Please design the middle of three stacked cases for a micro servo, 30,000 a year. Datum: output axis, z = 0 at the base, motor toward +y; millimetres.

Outside: 11 wide, y −5.7 to 16.1. The top case meets it at z 13.8; its gear room is a 9.9 round about the datum, running on 9.5 wide to y 12.6 with corners of radius 1. The bottom case, 9.4 wide inside, meets it at z 8.6, or 6.7 beyond y 7.4.

On x = 0 it holds a 2.42 bush at y 0 (46 N sideways), a 1.0 pin at y 6 from z 11.2, and a 9 x 8 x 10 motor at y 11, face at z 13, nose 3.6. A sensor 9 wide hangs below z 13 round the bush. The first gear runs at z 13.95.

Screws of 1 mm pass at x ±4.25, y −4.55; another enters at y 14.5, z 16.1. Hooks grip at x ±4.1, y 14.8, z 12.4. Clamp three 1.0 lead cores onto a 30° anvil at y −4.3, z 2.4.

Bush, pin and motor set the gear centres, so one deck carries all three seats, moulded to size in the same half of the tool. At this volume that means injection moulding, in PA6-GF30 for stiffness.

The deck is 0.8 mm thick. Under it, bosses deepen the bush and pin seats; the bush's boss, 4.2 across, also centres the sensor. Crush ribs with 0.03 mm of squeeze grip the parts below: six on the motor, four on the sensor. They take up size variation that a plain pocket would leave as rattle.

Lips 0.7 mm high fit the gear room with 0.02 mm of play a side and so centre the top case. A 0.15 mm pad carries the first gear clear of the deck. Two blades line up the bottom case's side walls.

At the lead end a tongue 4 mm wide comes down over the cores. Its underside slopes with the anvil and stands 0.8 mm off it, squeezing each core by 0.2 mm.

The part in build123d (millimetres):

```python
"""Middle case."""

from math import cos, radians, tan
from build123d import *

WIDTH, LENGTH, HEIGHT = 11.0, 21.8, 21.9
LEAD_END = -5.7
MIDDLE = LEAD_END + LENGTH / 2
CORNER_R, EDGE_R = 1.0, 0.3
WALL, DRAFT = 0.8, 0.5
LEAD_IN, EDGE_BREAK = 0.3, 0.15
DECK_Z = 13.8
SEAM_HIGH = 8.6
SEAM_LOW = 6.7
STEP_Y = 7.4
STEP_RUN = 0.3
PIN_Y = 6.0
GEAR_ROOM_R, GEAR_ROOM_W, BULKHEAD_Y = 4.95, 9.5, 12.6
SCREW_CLEAR, SCREW_PILOT = 1.1, 0.85
CORNER_X = 4.4
CORNER_Y = -4.7
COLUMN_R = 1.1
TOP_SCREW_Y = 14.5
NUT_BOSS, NUT_BOSS_TOP = (3.2, 2.0), 16.1
CORNERS = [(side * CORNER_X, CORNER_Y) for side in (1, -1)]
SCREW_INSET = 0.15  # the long screws stand inboard of their columns' centres, to leave a wall that fills
SCREWS = [(side * (CORNER_X - SCREW_INSET), CORNER_Y + SCREW_INSET) for side in (1, -1)]
TONGUE_W = 4.0
TONGUE_Z = 2.8
SLIT_H, SLIT_DEEP = 0.3, 0.4
DECK_UNDER = DECK_Z - WALL
LIP_T, LIP_H, PLAY, PILOT_PLAY = 0.8, 0.7, 0.1, 0.02
SPIGOT_Y, SPIGOT_LONG, SPIGOT_Z = 7.2, 2.2, 5.5  # two blades of the middle case line up the bottom case's sides
HOOK_W, HOOK_T, HOOK_X, HOOK_Y, HOOK_GAP = 0.85, 0.8, 4.1, 14.8, 0.1  # two snap hooks hold the bottom case's motor end
BARB = 0.45
BARB_Z = 12.4
BARB_SLOPE = 3
BARB_ROOM = 0.15
HOOKS = [(side * HOOK_X, HOOK_Y) for side in (1, -1)]
TONGUE_T, ANVIL_Y, ANVIL_Z, CLAMP_GAP, CLAMP_SLOPE = 1.7, -4.3, 2.4, 0.8, 30  # the long screws clamp the lead between tongue and anvil
RIB_R, CRUSH = 0.4, 0.03  # crush ribs grip the motor and the potentiometer
PUSH_FIT, INNER_R = 0.02, 0.25
STAGES = [(0.2, 9, 41, 0.4), (0.2, 13, 47, 0.5), (0.25, 12, 36, 0.5), (0.3, 10, 30, 0.35)]
WHEEL_T = [0.5, 0.75, 1.2, 2.3]  # the first, second, third and output wheels
PAD_H, WHEEL_GAP = 0.15, 0.35  # the gap between overlapping wheels is more than any end play
WHEEL_Z = [DECK_Z + PAD_H + sum(WHEEL_T[:k]) + k * WHEEL_GAP for k in range(4)]
MOTOR_Y = PIN_Y + STAGES[0][0] * (STAGES[0][1] + STAGES[0][2]) / 2
PIN_D = 1.0
PIN_Z = 11.2
PIN_HUB_D = 2.2
BUSH_SEAT = 2.4
BUSH_Z = 12.2
BUSH_BOSS_D = 4.2
MOTOR_D = 9.0
MOTOR_FLATS = 8.0
NOSE_D = 3.6
POT_W = 9.0
NOSE_SEAT = NOSE_D - PUSH_FIT
MOTOR_RIB_X, POT_RIB_Y = 1.1, (0.6, 3.4)
ON_FLOOR = (Align.CENTER, Align.CENTER, Align.MIN)


def level(z):
    return Plane.XY.offset(z)


def top_edges(part):
    return part.edges().group_by(Axis.Z)[-1]


def body_outline(corner=CORNER_R):
    """The plan of the three cases: round corners at the motor end, screw columns at the lead end."""
    with BuildSketch() as plan:
        with Locations((0, MIDDLE)):
            Rectangle(WIDTH, LENGTH)
        fillet(plan.vertices().group_by(Axis.Y)[-1], corner)
        with Locations(*[(x + (COLUMN_R if x > 0 else -COLUMN_R), y - COLUMN_R) for x, y in CORNERS]):
            Rectangle(2 * COLUMN_R, 2 * COLUMN_R, mode=Mode.SUBTRACT)
        with Locations(*CORNERS):
            Circle(COLUMN_R)
    return plan.sketch


def drafted(plan, start, end, radius=0.0):
    """A prism on the plan that narrows by the mould's draft from z = start to z = end, where its edge may be rounded."""
    with BuildPart() as prism:
        with BuildSketch(level(start)):
            add(plan)
        extrude(amount=end - start)
        walls = [f for f in prism.faces() if abs(f.normal_at().Z) < 0.5]
        draft(walls, Plane((0, 0, start), z_dir=(0, 0, end - start)), DRAFT)
        if radius:
            fillet(prism.edges().group_by(Axis.Z)[-1 if end > start else 0], radius)
    return prism.part


def across(*points):
    """A side profile (y, z), drawn right through the body's width."""
    with BuildPart() as slab:
        with BuildSketch(Plane.YZ):
            Polygon(*points, align=None)
        extrude(amount=2 * WIDTH, both=True)
    return slab.part


def below_seam(gap=0.0):
    """All that lies under the stepped seam between the middle and bottom cases."""
    return across((-LENGTH, -HEIGHT), (2 * LENGTH, -HEIGHT), (2 * LENGTH, SEAM_LOW), (STEP_Y - gap, SEAM_LOW), (STEP_Y - STEP_RUN - gap, SEAM_HIGH), (-LENGTH, SEAM_HIGH))


def bore(d, mouth, end, lead_in=LEAD_IN):
    """A core pin from z = mouth to z = end, with a chamfer at the mouth."""
    way = 1 if end > mouth else -1
    with BuildPart() as pin:
        with BuildSketch(Plane.XZ):
            Polygon((0, mouth), (d / 2 + lead_in, mouth), *([(d / 2, mouth + way * lead_in)] if lead_in else []), (d / 2, end), (0, end), align=None)
        revolve(axis=Axis.Z)
    return pin.part


def crush_rib(foot):
    """A round rib that hangs from the deck and ends in a lead-in."""
    with BuildPart() as rib:
        with BuildSketch(Plane.XZ):
            Polygon((0, foot), (0.1, foot), (RIB_R, foot + 1), (RIB_R, DECK_Z), (0, DECK_Z), align=None)
        revolve(axis=Axis.Z)
    return rib.part


def motor_outline(gap=0.0):
    with BuildSketch() as plan:
        Circle(MOTOR_D / 2 + gap)
        Rectangle(2 * MOTOR_D, MOTOR_FLATS + 2 * gap, mode=Mode.INTERSECT)
        fillet(plan.vertices().filter_by(lambda v: abs(v.Y) > 1), 0.6 + gap)
    return plan.sketch


def gear_room_outline(gap=0.0):
    """The top case's inside at the deck."""
    with BuildSketch() as plan:
        Circle(GEAR_ROOM_R - gap)
        Rectangle(GEAR_ROOM_W - 2 * gap, BULKHEAD_Y - gap, align=(Align.CENTER, Align.MIN))
        fillet(plan.vertices().filter_by(lambda v: v.Y > PLAY), CORNER_R - gap)
    return plan.sketch


def slit(z, depth):
    """The narrow gap between the screw columns, under a seam of the lead-end wall."""
    with BuildPart() as gap:
        with BuildSketch(level(z)):
            with Locations((0, LEAD_END)):
                Rectangle(2 * CORNER_X, 2 * depth)
            with Locations(*CORNERS):
                Circle(COLUMN_R + PLAY, mode=Mode.SUBTRACT)
        extrude(amount=-SLIT_H)
    return gap.part


def barb_height(out):
    """The height of a barb's sloping underside, this far out from the hook's arm."""
    return BARB_Z + out * tan(radians(BARB_SLOPE))


def clamp_height(y, gap=0.0):
    """The height at y of the anvil's sloping face, or of the jaw that stands the gap above it."""
    return ANVIL_Z + (y - ANVIL_Y) * tan(radians(CLAMP_SLOPE)) + gap / cos(radians(CLAMP_SLOPE))


def middle_skin():
    """The middle case as a solid: wall, deck, what stands on the deck, and the three shaft seats."""
    with BuildPart() as skin:
        add(drafted(body_outline(), SEAM_LOW, DECK_Z))
        add(below_seam(), mode=Mode.SUBTRACT)
        add(slit(DECK_Z, SLIT_DEEP), mode=Mode.SUBTRACT)
        # Lips centre the top case on the output axis and clock it, clear of the first wheel and the motor's pinion
        with BuildPart():
            with BuildSketch(level(DECK_Z)):
                add(gear_room_outline(PILOT_PLAY))
            extrude(amount=LIP_H)
            chamfer(edges().group_by(Axis.Z)[-1], LEAD_IN)
            with BuildSketch(level(DECK_Z)):
                add(gear_room_outline(PILOT_PLAY + LIP_T))
                with Locations((0, PIN_Y)):
                    Rectangle(WIDTH, 2 * GEAR_ROOM_R)
                with Locations((0, BULKHEAD_Y)):
                    Rectangle(NOSE_D + 2 * WALL, NOSE_D)
            extrude(amount=LIP_H, mode=Mode.SUBTRACT)
        # Boss for the top screw, and the first gear's thrust pad
        with BuildSketch(level(DECK_Z)):
            with Locations((0, TOP_SCREW_Y)):
                SlotOverall(*NUT_BOSS)
        extrude(amount=NUT_BOSS_TOP - DECK_Z)
        chamfer(top_edges(skin), LEAD_IN)
        with Locations((0, TOP_SCREW_Y)):
            add(bore(SCREW_PILOT, NUT_BOSS_TOP, DECK_UNDER, EDGE_BREAK), mode=Mode.SUBTRACT)
        with Locations((0, PIN_Y, DECK_Z)):
            Cylinder(PIN_HUB_D / 2, PAD_H, align=ON_FLOOR)
        # Seats of the bush, the pin and the motor's nose
        add(bore(BUSH_SEAT, DECK_Z, BUSH_Z, EDGE_BREAK), mode=Mode.SUBTRACT)
        with Locations((0, PIN_Y)):
            add(bore(PIN_D, WHEEL_Z[0], PIN_Z), mode=Mode.SUBTRACT)
        with Locations((0, MOTOR_Y)):
            add(bore(NOSE_SEAT, DECK_Z, DECK_UNDER + EDGE_BREAK, lead_in=0), mode=Mode.SUBTRACT)
        # Windows in the deck end on the hooks' sloping ledges
        back, front, top = HOOK_Y - HOOK_T - BARB, HOOK_Y + BARB + PLAY, DECK_Z + LIP_H
        with BuildPart(mode=Mode.SUBTRACT):
            with Locations(*HOOKS):
                Box(HOOK_W + 2 * HOOK_GAP, LENGTH, top, align=ON_FLOOR)
            with Locations((0, 0, -BARB_ROOM)):
                add(across((back, BARB_Z), (HOOK_Y, BARB_Z), (front, barb_height(front - HOOK_Y)), (front, top), (back, top)), mode=Mode.INTERSECT)
    return skin.part


def middle_room():
    """Pockets and holes that open downward in the middle case."""
    spread = (DECK_UNDER - SEAM_LOW) * tan(radians(DRAFT))
    partition = MOTOR_Y - MOTOR_FLATS / 2 - PLAY - spread - WALL
    rib_off = RIB_R - CRUSH
    with BuildPart() as room:
        # The potentiometer's pocket; the tongue's thick root runs up its front wall
        with BuildSketch(mode=Mode.PRIVATE) as plan:
            with Locations((0, (LEAD_END + WALL + partition) / 2)):
                Rectangle(POT_W + 2 * (PLAY + spread), partition - LEAD_END - WALL)
            with Locations(*SCREWS):
                Circle(SCREW_CLEAR / 2 + WALL, mode=Mode.SUBTRACT)
            with Locations((0, LEAD_END)):
                Rectangle(TONGUE_W, 2 * TONGUE_T, mode=Mode.SUBTRACT)
            fillet(plan.vertices(), EDGE_R)
        add(drafted(plan.sketch, SEAM_LOW, DECK_UNDER, EDGE_BREAK))
        with Locations((0, PIN_Y, PIN_Z - WALL)):
            Cylinder(PIN_HUB_D / 2 + 0.1, DECK_Z - PIN_Z + WALL, align=ON_FLOOR, mode=Mode.SUBTRACT)
        with Locations(*[(side * (POT_W / 2 + rib_off), y) for side in (1, -1) for y in POT_RIB_Y]):
            add(crush_rib(SEAM_HIGH + LEAD_IN), mode=Mode.SUBTRACT)
        # The bush's boss is the potentiometer's pilot
        with BuildPart(mode=Mode.SUBTRACT):
            with Locations((0, 0, BUSH_Z)):
                Cylinder(BUSH_BOSS_D / 2, DECK_Z - BUSH_Z, align=ON_FLOOR)
            chamfer(edges().sort_by(Axis.Z)[0], LEAD_IN)
        # The motor's pocket, with square corners for the hooks, and six ribs along the can
        with BuildSketch(mode=Mode.PRIVATE) as plan:
            add(motor_outline(PLAY + spread))
            Rectangle(MOTOR_D + 2 * (PLAY + spread), HOOK_Y - MOTOR_Y + PLAY + spread, align=(Align.CENTER, Align.MIN))
        with Locations((0, MOTOR_Y)):
            add(drafted(plan.sketch, SEAM_LOW, DECK_UNDER, INNER_R))
            add(bore(NOSE_SEAT, DECK_UNDER, DECK_Z, EDGE_BREAK))
            for side in (1, -1):
                with Locations((side * (MOTOR_D / 2 + rib_off), 0), (side * MOTOR_RIB_X, MOTOR_FLATS / 2 + rib_off)):
                    add(crush_rib(SEAM_LOW + LEAD_IN), mode=Mode.SUBTRACT)
                with Locations((side * MOTOR_RIB_X, -MOTOR_FLATS / 2 - rib_off)):
                    add(crush_rib(SEAM_HIGH + LEAD_IN), mode=Mode.SUBTRACT)
        with Locations(*SCREWS):
            add(bore(SCREW_CLEAR, SEAM_HIGH, DECK_Z, lead_in=0))
    return room.part


with BuildPart() as case:
    add(middle_skin())
    add(middle_room(), mode=Mode.SUBTRACT)
    # The tongue comes down on the lead; its sloping underside is the clamp's jaw
    with BuildSketch(mode=Mode.PRIVATE) as plan:
        with Locations((0, LEAD_END + TONGUE_T / 2 + 0.01)):
            Rectangle(TONGUE_W, TONGUE_T - 0.02)
        fillet(plan.vertices().group_by(Axis.Y)[-1], EDGE_R)
    with BuildPart():
        add(drafted(plan.sketch, SEAM_HIGH, TONGUE_Z))
        add(across((LEAD_END, 0), (0, 0), *[(y, clamp_height(y, CLAMP_GAP)) for y in (0, LEAD_END)]), mode=Mode.SUBTRACT)
    # Two blades stand inside the bottom case's side walls, behind the step in the seam
    with BuildSketch(mode=Mode.PRIVATE) as plan:
        with Locations((0, SPIGOT_Y)):
            with GridLocations(WIDTH - 3 * WALL - 2 * PILOT_PLAY, 0, 2, 1):
                RectangleRounded(WALL, SPIGOT_LONG, EDGE_R + PLAY / 2)
    for blade in plan.faces():
        add(drafted(blade, SEAM_HIGH, SPIGOT_Z, EDGE_R))

result = case.part
```
